On each side of a rover a suspension arm turns about a hollow pivot. Its outer end needs a cover that keeps dust out of the bore and off the screws around it, and that comes off for service.

Datum: the arm's flat outer face, at the pivot axis. The bore is 20 mm. Around it, on a 31 mm circle, lie three recesses 8 mm across with M4 screw heads below the face. Midway between them on the same circle are three M2 threads, 7 mm deep. Cables turn in the bore about 10 mm below the face. The cover moves with the arm and carries no load beyond a knock from a stone. Four are needed each year.

The recesses reach out to 31 + 8 = 39 mm across, so I make the disc 42 mm. That leaves a 1.5 mm land outside them, metal on metal, to keep dust out. A 19.9 mm spigot, 2 mm deep, drops into the bore and centres the cap, well clear of the cables.

The rim is 2 mm thick. That takes the countersunk head of an M2 screw, about 1 mm deep, with metal left under it, so no screw head stands proud for a stone to catch. Three such screws use the threads between the recesses. A raised centre, 16 mm across, and the solid spigot make the middle 5 mm thick.

Everything except the three holes is round, so the cap is turned from 6061 aluminium in one piece, then drilled and countersunk.

The model, in CadQuery:

```python
"""Pivot cap."""

import cadquery as cq

CLEARANCE = {2: 2.4, 2.5: 2.9, 3: 3.4, 4: 4.5, 5: 5.5}  # ISO 273 medium
SUNK_HEAD = 2.24  # ISO 10642, times the thread
LEAD = 0.3  # lead-in chamfer

ROCKER_BORE = 20
PIVOT_CIRCLE = 31
PIVOT_CAP_D, PIVOT_CAP_THICK = 42, 2
PIVOT_CAP_SCREWS = 2

# flange with its sunk screw holes
flange = (
    cq.Workplane("XY")
    .circle(PIVOT_CAP_D / 2)
    .extrude(PIVOT_CAP_THICK)
    .faces(">Z")
    .edges()
    .chamfer(0.6)
    .faces(">Z")
    .workplane()
    .polarArray(PIVOT_CIRCLE / 2, 90, 360, 3)
    .cskHole(CLEARANCE[PIVOT_CAP_SCREWS], SUNK_HEAD * PIVOT_CAP_SCREWS, 90)
)

# raised boss on the outer face
capped = (
    flange.faces(">Z")
    .workplane()
    .circle(16 / 2)
    .extrude(1)
    .faces(">Z")
    .edges()
    .chamfer(0.5)
)

# spigot that enters the rocker bore
result = (
    capped.faces("<Z")
    .workplane()
    .circle((ROCKER_BORE - 0.1) / 2)
    .extrude(2)
    .faces("<Z")
    .edges()
    .chamfer(LEAD)
)
```
